An opening in the elbow housing of a painting robot, 60 × 36 mm with 8 mm corner radii, is closed by a flat 3 mm aluminium plate on four M4 screws at 76 × 48 mm, and this seal keeps solvent mist out and 20 mbar of flushing air in. The plate lands metal to metal; round the opening the housing has a rebate 7.3 mm wide and 1.3 deep, open toward the hole, and that is all the room there is once the plate is down. Fitters take the plate off for service, and 200 seals are needed a year.

The plate is thin and has only four screws, so the seal must close with little force. Solid rubber squeezed far enough to follow the rebate could bow the plate between the screws. I take closed-cell FKM sponge, which lets no air through its cells. It stands hydrocarbon solvents such as xylene, but swells in ketones and esters, such as the acetone and butyl acetate of many paint thinners. The plate shields it from all but traces of them; fitters must not wipe it with such thinner, and must change it if they find it swollen or soft.

It is 2 mm thick when free and 1.3 mm under the plate, a squeeze of 35%. The plate's metal contact sets that, whatever the fitter's torque.

The ring is 7 mm wide, from the 60 × 36 opening out to 74 × 50 mm, so 0.3 mm stays free at the rebate's outer wall and it drops in without buckling. It has no screw holes, because the screws stand outside the rebate. A computer-guided knife cuts it from sheet without a die. It must not be cut by laser, because burning FKM gives off toxic hydrogen fluoride.

CAD program (build123d, mm):

```python
"""Access gasket."""

from build123d import *

FOAM = 2
CLEAR = {3: 3.4, 4: 4.5, 5: 5.5, 6: 6.6, 8: 9, 10: 11, 12: 13.5, 16: 18}
ACCESS_WINDOW, ACCESS_GASKET_W = (60, 36, 8), 7


def corners(a, b):
    return [(i * a / 2, j * b / 2) for i, j in ((1, 1), (-1, 1), (-1, -1), (1, -1))]


def outline(points):
    """A flat face through (x, y); a third number rounds that corner."""
    area = sum(a[0] * b[1] - a[1] * b[0] for a, b in zip(points, [*points[1:], points[0]]))
    with BuildSketch() as sketch:
        Polygon(*[p[:2] for p in (points if area > 0 else points[::-1])], align=None)
        for x, y, r in (p for p in points if len(p) > 2):
            fillet(sketch.vertices().sort_by_distance((x, y, 0))[0], r)
    return sketch.sketch


def rounded(w, h, r):
    return outline([(x, y, r) for x, y in corners(w, h)])


def pierced(shape, spots, d, *windows):
    """A flat shape with clearance holes for screws of size d, and windows."""
    with BuildSketch() as sketch:
        add(shape)
        for window in windows:
            add(window, mode=Mode.SUBTRACT)
        if spots:
            with Locations(*spots):
                Circle(CLEAR[d] / 2, mode=Mode.SUBTRACT)
    return sketch.sketch


def access_window(grow=0.0):
    w, h, r = ACCESS_WINDOW
    return rounded(w + 2 * grow, h + 2 * grow, r + grow)


def access_gasket_outline():
    return pierced(access_window(ACCESS_GASKET_W), [], 4, access_window())


shape = access_gasket_outline()
thickness = FOAM

with BuildPart() as sheet:
    with BuildSketch():
        add(shape)
    extrude(amount=thickness)

result = sheet.part
```
